Needed: 400,000 a year of the part that closes a folding drone arm from below, stands on the ground and holds the arm in position. x runs from pivot to rotor axis, at 48; heights are from the ground.

- The arm's lower edge is at 26. Its beam is 16 wide at the pivot, tapers by 0.8° a side toward the pod, and has 1.5 walls. Its pod ring, radius 13.3 to 14.5, has an outer gap of about ±35° up to height 33.
- Bosses for 1.7 mm screws: x 23.5, face at 27.5; and radius 11.2 from the rotor axis, ±55° from outward, where the drive's ears at 26 must be clamped.
- A motor, 8.5 in diameter, hangs at x 34.5 down to 13.8. It must not slip down, and it needs moving air.
- A rubber foot with a 3 mm stem plugs in below the motor, its top at height 1. A barb on the stem springs out from height 3.9 and holds it.
- Under the root a track at 25.8, radius 6.6 to 8.6 about the pivot, has 50° notches, 0.65 deep, at open and folded. The rotor pulls toward folding with 8.6 N mm.
- Hard landing: 20 N up on the foot.

One ABS moulding does three jobs: cup, leg and spring. It is symmetrical about the arm, so it fits either hand.

The cup shrinks from the pod's 14.5 radius into a leg that is an oval at the foot, 13 along the arm and 10.8 across, with 1 mm walls. The landing load runs up the leg and cup into the arm's lower edge. Two ribs end 0.1 below the motor and keep it from sliding out. Vents in the leg and under the cup let out the air that passes the motor.

Toward the pivot the cover becomes a tongue, 1.5 thick and free for 13.7 from the edge of the beam screw's boss to a ridge at radius 7.8. The ridge is moulded 0.45 lower than it sits in a notch, so it always presses. Lifted onto the track it gives about 7 N, and its 50° flanks turn that into some 65 N mm without friction, or 126 with a friction of 0.3, both well above the rotor's 8.6. A raised key closes the gap in the pod's wall, and the heads of the two pod screws sit in wells that open outward.

CAD program (CadQuery, mm):

```python
"""Arm cover."""

import math
import cadquery as cq

WALL = 1.2
THIN = 1.0
RIB = 1.0
SHUT_OFF = 3  # edges of openings at which the core shuts on the cavity
RIB_R = 0.4
NOOK_R = 0.3
ARM = 48  # pivot to rotor; the two pods of one side pass each other by 1 as they fold
ARM_BOTTOM, ARM_TOP = 26, 36
RIM_PLAY = 0.2
DETENT_R, DETENT_L, DETENT_CREST, DETENT_FLANK, DETENT_LIFT, DETENT_PRELOAD = 7.8, 2, 0.5, 50, 0.5, 0.45
TRACK_Z = ARM_BOTTOM - RIM_PLAY
TONGUE_T = 1.5
TONGUE_NOSE = 4.8
ROOT_R = 8
ARM_TAPER = 0.8
ARM_DRAFT = 1
BEAM_WALL = 1.5
POD_R = 14.5
LEDGE = ARM_TOP - WALL
KEY_SPAN, KEY_TOP = 38, 33  # the cover's key in the pod's wall
BEAM_SCREW = 23.5  # at the tongue's root
POD_SCREW_R, POD_SCREWS, POD_SEAT = 11.2, (55, -55), ARM_BOTTOM - WALL
CUP = ((ARM_BOTTOM, 0, POD_R, 6.5, 0.1), (21, 1.2, 13.2, 6.3, 0.1), (16, 3.6, 11, 6, 0.25),
       (11, 6.8, 8.4, 5.6, 0.2), (6, 9, 6.6, 5.2, 0.1), (1, 10.6, 5.4, 4.7, 0))
CUP_RIBS, CUP_VENTS = (0, 115, -115), (1, 7.5, 2.8)  # vents: from x, to x, y, from the rotor's axis
PAD_H = CUP[-1][0]
PAD_STEM = 3
PAD_NECK = 2.8
MODULE = 0.3
PINION_TEETH = 13
GEAR_TEETH = 77
CENTRES = MODULE * (PINION_TEETH + GEAR_TEETH) / 2
MOTOR_X = ARM - CENTRES
MOTOR_L = 20
MOTOR_FACE = LEDGE - THIN
CLEAR = 1.9
HEAD_BORE = 3.7
CUP_D = HEAD_BORE + 2.2


def tan(degrees):
    return math.tan(math.radians(degrees))


def polar(radius, degrees, x=0.0):
    return (x + radius * math.cos(math.radians(degrees)), radius * math.sin(math.radians(degrees)))


def rectangle(x0, x1, y0, y1):
    return [(x0, y0), (x1, y0), (x1, y1), (x0, y1)]


def turned(x, degrees):
    """A place on the x axis, turned about its vertical."""
    return cq.Location((x, 0, 0), (0, 0, 1), degrees)


def outline(points, z, inset=0.0):
    """A counter-clockwise polygon at height z, each side moved inward by inset."""
    corners = [cq.Vector(*p, z) for p in points]
    normals = [cq.Vector(0, 0, 1).cross((b - a).normalized()) for a, b in zip(corners, corners[1:] + corners[:1])]
    moved = [c + (m + n) * (inset / (1 + m.dot(n))) for c, m, n in zip(corners, normals[-1:] + normals, normals)]
    return cq.Wire.makePolygon(moved, close=True)


def skin(wires):
    return cq.Solid.makeLoft(wires, True)


def block(points, z0, z1, draft, inset=0.0):
    """A prism with this outline at z0 that narrows toward z1; a negative draft widens it."""
    return skin([outline(points, z0, inset), outline(points, z1, inset + abs(z1 - z0) * tan(draft))])


def post(d, z0, z1, draft):
    """A round post of diameter d at z0 that narrows toward z1; a negative draft widens it."""
    (low, r_low), (high, r_high) = sorted([(z0, d / 2), (z1, d / 2 - abs(z1 - z0) * tan(draft))])
    if not draft:
        return cq.Solid.makeCylinder(d / 2, high - low, cq.Vector(0, 0, low))
    return cq.Solid.makeCone(r_low, r_high, high - low, cq.Vector(0, 0, low))


def stand(room, features, rim, radius=RIB_R):
    """Takes ribs and bosses out of a room that is open at the height rim, and rounds their roots."""
    room = cq.Workplane(obj=room.val().cut(*features).clean())
    body = room.val()
    skins = [feature.Shells()[0] for feature in features]
    # the features' own corners, without the seams of round ones
    corners = [edge for feature in features for edge in feature.Edges()
               if len(edge.ancestors(feature, "Face").Faces()) == 2]

    def is_root(edge):
        """Whether a feature meets the room or another feature here, at 20 degrees or more."""
        middle = edge.positionAt(0.5)
        faces = edge.ancestors(body, "Face").Faces()
        if len(faces) != 2 or abs(middle.z - rim) <= 0.01:
            return False
        here, there = (face.normalAt(middle) for face in faces)
        if here.getAngle(there) <= math.radians(20):
            return False
        point = cq.Vertex.makeVertex(*middle.toTuple())
        return (any(shell.distance(point) < 0.001 for shell in skins)
                and all(corner.distance(point) > 0.001 for corner in corners))

    return room.edges().filter(is_root).fillet(radius)


def paddle(radius, end, flare, z):
    """A round end about the origin and two tangent sides that run to x = end."""
    x, y = -radius * math.sin(math.radians(flare)), radius * math.cos(math.radians(flare))
    y_end = y + (end - x) * tan(flare)
    return (
        cq.Workplane("XY", origin=(0, 0, z))
        .moveTo(x, -y)
        .lineTo(end, -y_end)
        .lineTo(end, y_end)
        .lineTo(x, y)
        .threePointArc((-radius, 0), (x, -y))
        .close()
        .val()
    )


def detent_vee(crest, top, length):
    """The detent's ridge, on the x axis and with its crest down."""
    half = DETENT_CREST / 2
    half_top = half + (top - crest) / tan(DETENT_FLANK)
    return (
        cq.Workplane("YZ", origin=(DETENT_R, 0, 0))
        .polyline([(-half, crest), (half, crest), (half_top, top), (-half_top, top)])
        .close()
        .extrude(length / 2, both=True)
    )


def sector(span, radius):
    return [(ARM + 3, 0), polar(radius, -span, ARM), (ARM + radius, 0), polar(radius, span, ARM)]


def pod_screws(z=0):
    """Where the cup is screwed to the pod, with x pointing outward."""
    return [cq.Location((*polar(POD_SCREW_R, a, ARM), z), (0, 0, 1), a) for a in POD_SCREWS]


def cover_screws():
    """The seats of the cover's three screws."""
    return [cq.Location((BEAM_SCREW, 0, ARM_BOTTOM)), *pod_screws(POD_SEAT)]


def keyhole(z, offset, cup, leg):
    """The outline of the pod's cup together with the leg."""
    apart = CENTRES - offset
    x = (apart**2 + leg**2 - cup**2) / (2 * apart)
    y = math.sqrt(leg**2 - x**2)
    return (
        cq.Workplane("XY", origin=(0, 0, z))
        .moveTo(MOTOR_X + x, y)
        .threePointArc((MOTOR_X - leg, 0), (MOTOR_X + x, -y))
        .threePointArc((ARM - offset + cup, 0), (MOTOR_X + x, y))
        .close()
        .val()
    )


def cup(inset):
    """The pod's cup and leg as one filled body; with an inset, the room inside it."""
    return cq.Workplane(obj=cq.Solid.makeLoft(
        [keyhole(z + inset * (z == PAD_H), offset + lean * inset, radius - inset * (1 + lean), leg - inset)
         for z, offset, radius, leg, lean in CUP]))


def cover_vents():
    """Two in the leg and two under the cup: the air that the propeller drives into the pod passes the motor and leaves by them."""
    x0, x1, y = CUP_VENTS
    vent = block(rectangle(3.45, 7, -0.6, 0.6), 5.5, 0, -SHUT_OFF)
    return [*(vent.moved(turned(MOTOR_X, 180 + side * 27)) for side in (1, -1)),
            *(block(rectangle(ARM + x0, ARM + x1, side * y - 0.7, side * y + 0.7), CUP[1][0], CUP[4][0], -SHUT_OFF) for side in (1, -1))]


def cover_wells():
    """What is sunk into the cup from below for its screws' heads. They open outward."""
    niche = post(HEAD_BORE, POD_SEAT, 12, -ARM_DRAFT).fuse(
        block(rectangle(0, 5, -HEAD_BORE / 2, HEAD_BORE / 2), POD_SEAT, 12, -ARM_DRAFT)).clean()
    return [niche.moved(place) for place in pod_screws()]


def rib(x0, x1, z, draft):
    return block(rectangle(x0, x1, -RIB / 2, RIB / 2), ARM_BOTTOM, z, draft)


at_pod, at_motor = turned(ARM, 0), turned(MOTOR_X, 0)

room = cup(THIN).faces("<Z").edges().fillet(THIN / 2)
boss = skin([paddle(CUP_D / 2 + (ARM_BOTTOM - z) * tan(ARM_DRAFT), 5, 0, z) for z in (ARM_BOTTOM, 12)])
room = stand(room, [*(boss.moved(place) for place in pod_screws()),
                    *(rib(11.4, POD_R, 10, -0.55).moved(turned(ARM, a)) for a in CUP_RIBS)], ARM_BOTTOM)
backing = block(rectangle(2.3, 7, -RIB / 2, RIB / 2), MOTOR_FACE - MOTOR_L - 0.1, PAD_H, -0.55)  # keeps the motor in its sleeve
room = stand(room, [post(PAD_STEM + 2 * RIB, PAD_H + PAD_NECK, PAD_H, 0).moved(at_motor),
                    *(backing.moved(turned(MOTOR_X, a)) for a in (90, -90))], ARM_BOTTOM, NOOK_R)

# closes the notch in the pod's wall
key = (
    cq.Workplane(obj=post(2 * POD_R - 0.1, ARM_BOTTOM, KEY_TOP - 0.35, ARM_DRAFT).moved(at_pod))
    .cut(post(2 * (POD_R - WALL) + 0.1, ARM_BOTTOM, KEY_TOP, -0.55).moved(at_pod))
    .intersect(block(sector(KEY_SPAN, 20), ARM_BOTTOM, KEY_TOP, SHUT_OFF, inset=0.3))
)

# lies inside the beam; from its screw to the root it is the detent's tongue
plate = (
    cq.Workplane(obj=skin([paddle(ROOT_R - inset, MOTOR_X - 2.5, -ARM_TAPER, z) for z, inset in
                           ((ARM_BOTTOM, BEAM_WALL + 0.4), (ARM_BOTTOM + TONGUE_T, BEAM_WALL + 0.45))]))
    .cut(post(2 * ROOT_R + 1.2, ARM_BOTTOM, ARM_TOP, 0))
    .cut(post(2 * (CUP[0][3] - THIN + 0.1), ARM_BOTTOM, ARM_TOP, 0).moved(at_motor))
    .union(block(rectangle(DETENT_R - DETENT_L / 2, ROOT_R + 1, -TONGUE_NOSE / 2, TONGUE_NOSE / 2), ARM_BOTTOM, ARM_BOTTOM + TONGUE_T, 0))
    .union(detent_vee(TRACK_Z - DETENT_LIFT - DETENT_PRELOAD, ARM_BOTTOM, DETENT_L))  # drawn free: in a notch the tongue is bent by the preload
)

pegs = [rib(11.4, POD_R - WALL - 0.15, ARM_BOTTOM + 2, 0.55).moved(turned(ARM, a)) for a in CUP_RIBS]  # locate the cover in the pod
tie = rib(12, POD_R - 0.7, KEY_TOP - 0.35, 0.55).moved(at_pod)  # from the outer one to the key

cover = cup(0).faces("<Z").edges().fillet(THIN).cut(room)
for piece in (key, plate, *pegs, tie):
    cover = cover.union(piece)
for opening in (*cover_vents(), *cover_wells()):
    cover = cover.cut(opening)
for seat in cover_screws():
    cover = cover.cut(post(CLEAR, 0, TONGUE_T, 0).moved(seat))
cover = cover.cut(post(PAD_STEM, 0, PAD_H + PAD_NECK, 0).moved(at_motor))

result = cover
```
